This is the lowest deck of a small quadcopter frame. Four arms lie on it, and it runs back to carry a video transmitter. Origin at the craft's centre, nose toward -y, sizes in mm.

- Arm screws: M3 from below, 6 and 23.5 from the centre on four lines 41° from the x axis.
- Posts on top: M2 screws at (±13, -39) and (±7.75, 61).
- Flight boards: M2 screws from below on 16 and 20 squares at the centre.
- A third board pattern hangs from a deck above, at 18 from the centre on both axes. Its 4 mm screw heads must be reachable from below.
- Transmitter: M2 on 16, 20 and 25.5 squares centred on (0, 40).
- Camera gap: 19 wide between the front posts, from y = -40 forward.
- Load per arm: 14 N up at the outer screw, 10 N down near the centre.
- Plate and 1.65 mm screw heads must stay within 6 mm below the arms.
- Wires touch it, so it must not conduct.
- 500 a year.

Everything here is a hole pattern in one plane, so I use flat sheet: 1.5 mm phenolic fabric laminate, which insulates, cut on a router. With the screw heads it takes 3.15 mm of the 6 mm below the arms.

The outline follows the holes. Lobes reach out under the outer arm screws, and the sides draw in to a waist between them, which frees the board screws at x = ±18. Two windows on the centre line do the same for those at y = ±18 and save weight. A third window lightens the tail, and small ears carry the rear pair of holes of the 25.5 mm transmitter pattern. The nose is notched 19.4 mm wide for the camera.

Holes are 3.2 mm for M3, 2.2 mm for the post screws and 2.1 mm for the boards. Inside corners have a radius of 1.5 mm or more, so a 2 mm cutter can go round them. The upper outline and window edges get a 0.2 mm chamfer.

The part in CadQuery (millimetres):

```python
"""Bottom plate."""

import math
import cadquery as cq

ARM_ANGLE = 41  # from the cross axis
PLATE_T = 1.5
EDGE_BREAK = 0.2
INNER_SCREW, OUTER_SCREW = 6, 23.5  # along the arm, from the centre
FRONT_POST_X, FRONT_POST_Y = 13, -39
REAR_POST_X, REAR_POST_Y = 7.75, 61
M2_CLEAR, M3_CLEAR = 2.2, 3.2
STACK_SMALL, STACK_MEDIUM, STACK_LARGE = 16, 20, 25.5
STACK_HOLE = 2.1
TAIL_STACK_Y = 40
NOSE = [(9.7, -34.8, 4.5), (9.7, -42.2, 1.2), (16, -42.2, 2.8), (16, -36, 3)]
LOBE_SIDE, LOBE_END = (24.8, 16, 1.5), (19.8, 22.2, 2)
BOTTOM_NECK = [(13, -33, 3), (13, -17.5, 2.5)]
BOTTOM_WAIST = (9.4, 0, 8)
BOTTOM_TAIL = [(9.6, 34.6, 3), (9.6, 45.5, 3), (14.9, 51.8, 2), (14.6, 54.5, 1.5), (12, 55.8, 1.5), (10.6, 64.2, 2.8), (5.4, 64.2, 2), (4.2, 60.4, 2), (0, 57.6, 3)]
TAIL_WINDOW_QUARTER = [(2.8, 3.8, 2), (4.4, 6.8, 1.5), (0, 13.4, 1.5)]
FRONT_WINDOW = [(2.5, -9, 2), (6.5, -16.5, 2), (2.5, -21.5, 2)]
REAR_WINDOW = [(2.5, 9, 2), (9, 18, 2), (5, 20.7, 2)]
ARM_HEADINGS = [ARM_ANGLE, 180 - ARM_ANGLE, 180 + ARM_ANGLE, -ARM_ANGLE]
POSTS = [(side * x, y) for x, y in ((FRONT_POST_X, FRONT_POST_Y), (REAR_POST_X, REAR_POST_Y)) for side in (-1, 1)]


def polar(radius, angle):
    return radius * math.cos(math.radians(angle)), radius * math.sin(math.radians(angle))


def square(pitch, y=0):
    return [(i * pitch / 2, y + j * pitch / 2) for i, j in ((1, 1), (-1, 1), (-1, -1), (1, -1))]


CLAMP_HOLES = [polar(r, heading) for r in (INNER_SCREW, OUTER_SCREW) for heading in ARM_HEADINGS]
CENTRE_STACK = square(STACK_SMALL) + square(STACK_MEDIUM)
TAIL_STACK = [p for pitch in (STACK_SMALL, STACK_MEDIUM, STACK_LARGE) for p in square(pitch, TAIL_STACK_Y)]


def flip_y(corners):
    """The corners mirrored in the x axis, in reverse order."""
    return [(x, -y, r) for x, y, r in reversed(corners)]


def both_sides(half):
    """A right half completed by its mirror image."""
    return half + [(-x, y, r) for x, y, r in reversed(half) if x]


def outline(corners):
    """A polygon with each corner rounded to its radius."""
    points = [cq.Vector(x, y, 0) for x, y, _ in corners]
    face = cq.Face.makeFromWires(cq.Wire.makePolygon(points, close=True))
    for point, (_, _, radius) in zip(points, corners):
        corner = min(face.Vertices(), key=lambda v: (v.Center() - point).Length)
        face = face.fillet2D(radius, [corner])
    return face.outerWire()


def bottom_outline():
    return outline(both_sides(NOSE + BOTTOM_NECK + flip_y([LOBE_SIDE, LOBE_END]) + [BOTTOM_WAIST, LOBE_SIDE, LOBE_END][:2] + BOTTOM_TAIL))


def bottom_windows():
    tail = [(x, TAIL_STACK_Y + y, r) for x, y, r in flip_y(TAIL_WINDOW_QUARTER) + TAIL_WINDOW_QUARTER]
    return [outline(both_sides(half)) for half in (FRONT_WINDOW, REAR_WINDOW, tail)]


plate = (
    cq.Workplane("XY")
    .newObject([bottom_outline()] + bottom_windows())
    .toPending()
    .extrude(PLATE_T)
    .faces(">Z")
    .edges()
    .chamfer(EDGE_BREAK)
)

result = (
    plate.faces(">Z")
    .workplane(origin=(0, 0, PLATE_T))
    .pushPoints(CLAMP_HOLES)
    .hole(M3_CLEAR)
    .pushPoints(POSTS)
    .hole(M2_CLEAR)
    .pushPoints(CENTRE_STACK + TAIL_STACK)
    .hole(STACK_HOLE)
)
```
